Turning a small shaft clockwise releases the closing springs of a circuit breaker. Two interlocks must be able to stop that turn, and this part on the shaft is what they act on.

Positions are from the shaft's axis, seen from the front:

- Shaft Ø14, with a cross pin 4 × 22 mm.
- Interlock 1: a rod, Ø13.9 and parallel to the shaft, 30 mm to the right and 20 mm down. It slides in 8 mm from the front; drawn back, it must stand 1.5 mm clear of the part.
- Interlock 2: a hook 4 mm thick. Its nose reaches in to 20 mm from the axis, and its underside lies 4.5 mm above a line that leaves the axis at 167.4°, counted anticlockwise from the right. A spring rests the hook's shank on the end of the part, 24 mm out along that line.
- Either must stop the shaft within about 2°, yet at rest neither the rod nor the hook's nose may touch the part.
- Worst load: 300 N on the operating handle, 300 × 122 / 58 × 38 = 24 N m on the shaft.
- Dry, heated enclosure; 600 a year.

Two stops on one shaft call for two arms on one hub. The long arm reaches 38 mm over the rod and the short one 24 mm under the hook's nose, which gives the hook 4 mm of hold. They stand 182.6° apart, and each rests 0.5 mm off its stop.

The part is cut from 10 mm S235 plate, then reamed, drilled across and zinc plated. With 10 mm of thickness, the rod lies under 6.5 mm of the arm after its 8 mm stroke.

The handle's 24 N m puts 24,000 / 34.2 = 700 N on the long arm. Where that meets the hub, 24 mm further in, the 8 mm wide arm sees 700 × 24 / 107 = 157 MPa. At 6 mm wide it would see 280 MPa and bend.

The hub is Ø22, as wide as the cross pin is long. The pin's hole runs square to the long arm, so it does not weaken the arm's root.

CAD program (OpenSCAD, mm):

```openscad
// Block lever. With the block rod under its arm or the closing hook over its heel, neither coil nor handle can turn the closing half-shaft.
// Drawn with the long arm along x; in place, seen from the front, that arm points 15.2 degrees below the right. z = 0 is the rear face.

$fn = 96;

function polar(radius, angle, centre = [0, 0]) = centre + radius * [cos(angle), sin(angle)];
function heading(start, end) = atan2(end[1] - start[1], end[0] - start[0]);

WALL_RUN = 0.1;  // comes off a spindle that passes the box's wall
SPINDLE_D = 14;
HUB_PIN = [4, 22];
LATCH_AT = [215, 72];
LATCH_STOP = [27, 15];
CLOSE_AT = [275, 130];
HALF_SHAFT_GAP = 0.5;
PADDLE_W = 8;
PADDLE_T = 10;
PADDLE_HUB_D = 22;
BLOCK_AT = [305, 110];
BLOCK_D = SPINDLE_D - WALL_RUN;
BLOCK_LEVER_L = 38;
BLOCK_ANGLE = heading(CLOSE_AT, BLOCK_AT)
    + asin(((BLOCK_D + PADDLE_W) / 2 + HALF_SHAFT_GAP) / norm(BLOCK_AT - CLOSE_AT));
HOOK_AT = polar(LATCH_STOP[0], LATCH_STOP[1], LATCH_AT);
HEEL_L = 24;
HEEL_BITE = 4;
HEEL_ANGLE = heading(HOOK_AT, CLOSE_AT)
    + asin((HEEL_L - HEEL_BITE / 2) / norm(CLOSE_AT - HOOK_AT)) + 90;  // the heel pulls in line with the hook's axle
eps = 1;

module arm(length, radius) {
    linear_extrude(PADDLE_T)
        offset(r = radius) offset(delta = -radius)
            translate([0, -PADDLE_W / 2]) square([length, PADDLE_W]);
}

module paddle(length) {
    cylinder(d = PADDLE_HUB_D, h = PADDLE_T);
    arm(length, 1.5);
}

module pinned_eye() {
    translate([0, 0, -eps]) cylinder(d = SPINDLE_D, h = PADDLE_T + 2 * eps);
    translate([0, 0, PADDLE_T / 2]) rotate([90, 0, 0])
        cylinder(d = HUB_PIN[0], h = PADDLE_HUB_D + 2 * eps, center = true);
}

difference() {
    union() {
        paddle(BLOCK_LEVER_L);
        rotate([0, 0, HEEL_ANGLE - BLOCK_ANGLE]) arm(HEEL_L, 0.5);
    }
    pinned_eye();
}
```
